The guard of a 406 mm stone blade has a fixed back and rim. Its front must come off for a blade change, by one person without tools.

Datum: the arbor's axis, seen from the front.

- Rim: it ends 45 below the axis. Its front and top follow a 262 radius about a point 10 above the axis; a straight slope then runs down to the tail, 405 to the left and 32 high. The front lies on the rim's edge.
- Three posts with M8 threads stand at (0, 244), (234, −20) and (−345, −22). Star knobs screw into them.
- The arbor's end, 48 across, reaches 2 past the rim's edge. Core bits are screwed into it with the guard on.
- Blade flange: 200 across.
- Water and grit strike the inside.
- 100 a year.

This is the piece the operator lifts off at every blade change, so it should be light and flat. I cut it by laser from 4 mm aluminium 5052, which stands up to water, and paint it. It weighs about 1.4 kg.

The outline is that of the rim, so it closes the guard all round. Three 9 mm holes let the knobs' M8 studs through to the posts.

The arbor's end would foul a closed plate, and core bits need access. So a notch opens from below, rounded at its top to a radius of 65. At the axis it is 169 wide, and it ends 92 above. Its furthest corners lie 115 from the axis, so what shows through it is nearly all blade flange, with little of the blade. Being open at the foot, it also lets the plate be drawn off past the arbor.

The part in CadQuery (millimetres):

```python
"""Guard face."""

from math import asin, atan2, hypot, tan
import cadquery as cq

CLEAR = {3: 3.4, 4: 4.5, 5: 5.5, 6: 6.6, 8: 9, 10: 11, 12: 13.5}
FLANGE_D = 200
GUARD_R = 262
GUARD_RISE = 10
GUARD_FOOT = -45
GUARD_TAIL = -405
GUARD_TAIL_H = 32
GUARD_T = 4
GUARD_POSTS = [(0, 244), (234, -20), (-345, -22)]


def guard_line(inset):
    """Tail, slope and front of the guard; the third point is the corner that the arc round the blade fills."""
    r = GUARD_R - inset
    tail_x, tail_z = GUARD_TAIL + inset, GUARD_FOOT + GUARD_TAIL_H - inset / 2
    dx, dz = -tail_x, GUARD_RISE - tail_z
    slope = atan2(dz, dx) + asin(r / hypot(dx, dz))
    return [(tail_x, GUARD_FOOT), (tail_x, tail_z), (r, tail_z + (r - tail_x) * tan(slope)), (r, GUARD_FOOT)]


notch = (
    cq.Workplane("XZ")
    .polyline([(-FLANGE_D / 2 - 15, GUARD_FOOT - 20), (0, 180), (FLANGE_D / 2 + 15, GUARD_FOOT - 20)])
    .close()
    .extrude(GUARD_T)
    .edges("|Y").edges(">Z").fillet(65)
)

posts = cq.Workplane("XZ").pushPoints(GUARD_POSTS).circle(CLEAR[8] / 2).extrude(GUARD_T)

face = (
    cq.Workplane("XZ")
    .polyline(guard_line(0))
    .close()
    .extrude(GUARD_T)
    .edges("|Y").edges("<X").edges(">Z").fillet(10)
    .edges("|Y").edges(">Z").fillet(GUARD_R)
    .cut(notch)
    .cut(posts)
)

result = face
```
